- Flat back of the recess in the rear of a vehicle's welded aluminium shell. Painted with the shell; 200 a year.
- Seen from outside; x from the centreline, z from the floor.
- The recess is an upturned T: z 97 to 183 out to the shell's corners at x ±389, and z 183 to 282 between cheeks at x ±298. The sheets around it meet this wall's outer face and are welded to it.
- A laser scanner on its bracket goes in from outside: 68 mm wide, z 101 to 174, centred.
- At z 229:
  - emergency stop, standard 22 mm device, x −168
  - sounder, x 0: two M4 screws 56 mm apart, and a lead
  - spare 14 mm entry, x 178
  - socket, x 248: 20 mm body, four M3 screws on a 23 mm square, fitted from outside
- Hand loads on the devices. When this end of the shell is pushed in, the wall's back also bears on two rubber buffers on the frame: 20 mm across, at x ±235, z 103, and 0.7 mm clear of it at rest. Keep the sheet whole there.

Everything here lies in one plane, so the wall is a flat laser-cut blank. It is 5052 aluminium, 2.28 mm thick, which welds to the rest of the shell.

The outline follows the T but runs on behind its neighbours: 6 mm past the ledge and the brow, 10 mm past the cheeks. The welder can butt those sheets against its face without trimming. At the shell's corners it stops 0.2 mm short for the seam.

The scanner window is 70 × 78 mm, so the 68 mm bracket passes with 1 mm each side.

The stop button has a 22.3 mm hole and the socket a 20.2 mm one. The socket's screws go into M3 clinch nuts in 4.2 mm holes, since the sheet is too thin to tap well. The sounder has two 4.5 mm holes and a 12 mm hole for its lead.

CAD program (build123d, mm):

```python
"""Rear wall."""

import math
from build123d import *

half_width = 450
half_length = 529  # to the crown of each end
corner_r = 135
crown_angle = 8  # each half of the crowned end
crown_flat = 30  # between crown and corner, for the rolls to let go
skin_t = 2.28
recess_y = 480  # flat back wall of each recess
recess_half = 298
ledge_z = 97
cheek_z = 183
brow_z = 282
weld_gap = 0.2
scanner_window = (70, 78, 137)  # width, height, z of its middle
device_hole = 22.3  # IEC 60947-5-1, 22 mm devices
spare_hole = 14
rear_z = 229
rear_stop_x, rear_spare_x, socket_x = 168, -178, -248
socket_hole = 20.2
socket_pitch = 23
sounder_pitch = 56
crown_sin, crown_cos = math.sin(math.radians(crown_angle)), math.cos(math.radians(crown_angle))
crown_r = (half_width - corner_r * (1 - crown_sin) - crown_flat * crown_cos) / crown_sin
side_half = half_length - crown_r * (1 - crown_cos) - crown_flat * crown_sin - corner_r * crown_cos
wall_runs = [(side_half, None), (math.radians(90 - crown_angle) * corner_r, corner_r), (crown_flat, None), (math.radians(crown_angle) * crown_r, crown_r)]
quarter = sum(length for length, _ in wall_runs)
tip_s = side_half + corner_r * math.asin((recess_y - side_half) / (corner_r - skin_t))  # where the recess runs out


def wall_point(s, inset=0):
    """Place and heading on the outline, s along it from the middle of the right side, inset from the outer face."""
    if s < 0:
        x, y, heading = wall_point(-s, inset)
        return x, -y, -heading
    if s > quarter + 1e-6:
        x, y, heading = wall_point(2 * quarter - s, inset)
        return -x, y, math.pi - heading
    x, y, heading = half_width, 0, 0
    for length, radius in wall_runs:
        run = min(s, length)
        if radius:
            turned = heading + run / radius
            x, y, heading = x + radius * (math.cos(turned) - math.cos(heading)), y + radius * (math.sin(turned) - math.sin(heading)), turned
        else:
            x, y = x - run * math.sin(heading), y + run * math.cos(heading)
        s -= run
    return x - inset * math.cos(heading), y - inset * math.sin(heading), heading


def recess_blank():
    """The back wall of a recess, seen from outside."""
    tip_x = wall_point(tip_s, skin_t)[0] - weld_gap
    with BuildSketch(mode=Mode.PRIVATE) as blank:
        with Locations((0, (ledge_z + brow_z) / 2)):
            Rectangle(2 * tip_x, brow_z - ledge_z + 12)
        with Locations([(way * (recess_half + 10 + 50), cheek_z + 10 + 60) for way in (1, -1)]):
            RectangleRounded(100, 120, 10, mode=Mode.SUBTRACT)
        with Locations((0, scanner_window[2])):
            RectangleRounded(*scanner_window[:2], 2, mode=Mode.SUBTRACT)
    return blank.sketch


def grid(dx, dy, x=0, y=0):
    return [(x + i * dx / 2, y + j * dy / 2) for i in (1, -1) for j in (1, -1)]


with BuildPart() as wall:
    with BuildSketch():
        add(recess_blank())
        for x, d in ((rear_stop_x, device_hole), (rear_spare_x, spare_hole), (socket_x, socket_hole), (0, 12), (sounder_pitch / 2, 4.5), (-sounder_pitch / 2, 4.5)):
            with Locations((-x, rear_z)):
                Circle(d / 2, mode=Mode.SUBTRACT)
        with Locations(grid(socket_pitch, socket_pitch, -socket_x, rear_z)):
            Circle(4.2 / 2, mode=Mode.SUBTRACT)  # M3 clinch nuts
    extrude(amount=skin_t)

result = wall.part
```
